The doors of a steel cabinet are trays of 0.8 mm sheet, 18 mm deep, and they turn on 5 mm pins through their top and bottom flanges. That sheet is too thin alone, so each corner at a pin needs reinforcing: 80,000 pieces a year. Seen from inside the corner, the pin's centre is 6.7 mm from the front skin and 9.2 mm from the door's side flange.

A forced door presses the edge of the hole against the pin with up to 580 N sideways. The corner itself is open where the flanges meet, and should be tied together. Another fitting starts 19 mm from the inside of the top flange, and the door's rear return begins 16.4 mm from the skin. Left and right doors, top and bottom, should all take the same piece. It goes in before painting, and the pin's hole is 5.5 mm.

A flat washer would thicken the hole but leave the corner open, so I use a small three-walled tray. It is stamped in a progressive die from 1 mm DC01 and spot welded in before painting.

Its base is 60 mm long and lies on the door's end flange. One long wall goes against the skin, and an end wall goes against the side flange, so all three faces of the corner are joined. The walls are 16 mm high, which clears the fitting 19 mm away.

Two 5.5 mm holes, 20.8 mm either side of the middle, make it symmetrical: whichever way round it goes, one hole lands on the pin. With the door's own sheet there is 1.8 mm of steel in bearing, so 580 N gives 64 MPa. The free edge is 8 mm from the pin's centre, 1.6 diameters, and stays clear of the rear return.

CAD program (FreeCAD, mm):

```python
"""Pivot plate. Closes a corner of the door round its pivot; it fits all four.

The origin is midway between the pin holes, on the face that lies on the door's end flange.
x runs away from the door's skin, y along the flange and z into the door.
"""

import FreeCAD as App
import Part
from FreeCAD import Vector

DEPTH = 350
THICK = 0.8
R = 0.8  # inside radius of every fold
PROUD = 1
SIDE_Y = DEPTH / 2 - PROUD
POST = 17.5  # the cabinet's corner posts, square
LIP_Y = SIDE_Y - POST
LEG = 15
FRAME_Y = LIP_Y + THICK + LEG / 2  # from the cabinet's middle to the line of its legs and the door pins
DOOR_Y = FRAME_Y + LEG / 2
PIN_HOLE = 5.5
PIN_IN = 10
PIVOT_DEPTH = DOOR_Y - FRAME_Y
PLATE_T, PLATE_L, PLATE_H, PLATE_EYE = 1, 60, 16, 8  # pivot plates
PLATE_HEEL, PLATE_HOLE = THICK - PIVOT_DEPTH, PLATE_L / 2 + THICK - PIN_IN

BEND = R + PLATE_T  # outside radius of the folds
TOL = 1e-6


def heel_block(inset, radius):
    """Block with its lower heel edge rounded, inset from the floor and the heel."""
    x = PLATE_HEEL + inset
    width = PLATE_L - 2 * BEND
    block = Part.makeBox(PLATE_EYE - x, width, PLATE_H - inset, Vector(x, -width / 2, inset))
    folds = [
        e for e in block.Edges
        if e.CenterOfMass.x < x + TOL and e.CenterOfMass.z < inset + TOL
    ]
    return block.makeFillet(radius, folds)


def ends_block(inset, radius):
    """Block with its two lower end edges rounded, inset from the floor and the ends."""
    x = PLATE_HEEL + BEND
    y = PLATE_L / 2 - inset
    block = Part.makeBox(PLATE_EYE - x, 2 * y, PLATE_H - inset, Vector(x, -y, inset))
    folds = [
        e for e in block.Edges
        if abs(e.CenterOfMass.y) > y - TOL and e.CenterOfMass.z < inset + TOL
    ]
    return block.makeFillet(radius, folds)


# floor and heel wall
heel = heel_block(0, BEND).cut(heel_block(PLATE_T, R))

# floor and the two end walls, clear of the heel's fold
ends = ends_block(0, BEND).cut(ends_block(PLATE_T, R))

pin_holes = [
    Part.makeCylinder(PIN_HOLE / 2, 2 * PLATE_T, Vector(0, y, -PLATE_T))
    for y in (-PLATE_HOLE, PLATE_HOLE)
]

result = heel.fuse(ends).removeSplitter().cut(pin_holes)
Part.show(result)
```
